Between the turning sleeve of a drone's arm hinge and the fixed shaft that retains it, a washer has to take the spring's push. From the shaft's shoulder, 5.48 mm across, a 4.5 mm tail rises through the washer and is formed over it into a rim 5.4 mm across; the sleeve's boss, a ring from 5.5 to 6.6 mm across with two dogs 1.9 wide and 8.1 over both, runs on the shoulder side with up to 57 N, for 5,000 folds of 170° in each direction, outdoors and lightly greased. 500,000 a year are needed.

The boss rubs outside the rim's edge, so the washer must resist both wear and bending. Spring-hard 301 stainless strip does both as bought, with no heat treatment. One press stroke pierces and blanks it, and tumbling takes off the burrs.

It is 7 mm across, which covers the boss's 6.6 mm ring with 0.2 mm to spare; only the two dogs run out past its edge. The 4.5 mm bore fits the formed tail and leaves the washer resting on the shaft's shoulder.

At 0.4 mm thick it is stiff enough. The 57 N acts about 0.33 mm outside the rim, which bends the ring with roughly 40 MPa. Spread over the ring's 10.5 mm² alone, the pressure is 5.5 MPa, light for a greased face. The ring is 1.25 mm wide, three times its thickness, so it pierces cleanly.

The part in CadQuery (millimetres):

```python
"""Thrust washer."""

import cadquery as cq

TAIL_D = 4.5
WASHER_D, WASHER_T = 7, 0.4

result = (
    cq.Workplane("XY")
    .circle(WASHER_D / 2)
    .circle(TAIL_D / 2)
    .extrude(WASHER_T)
)
```
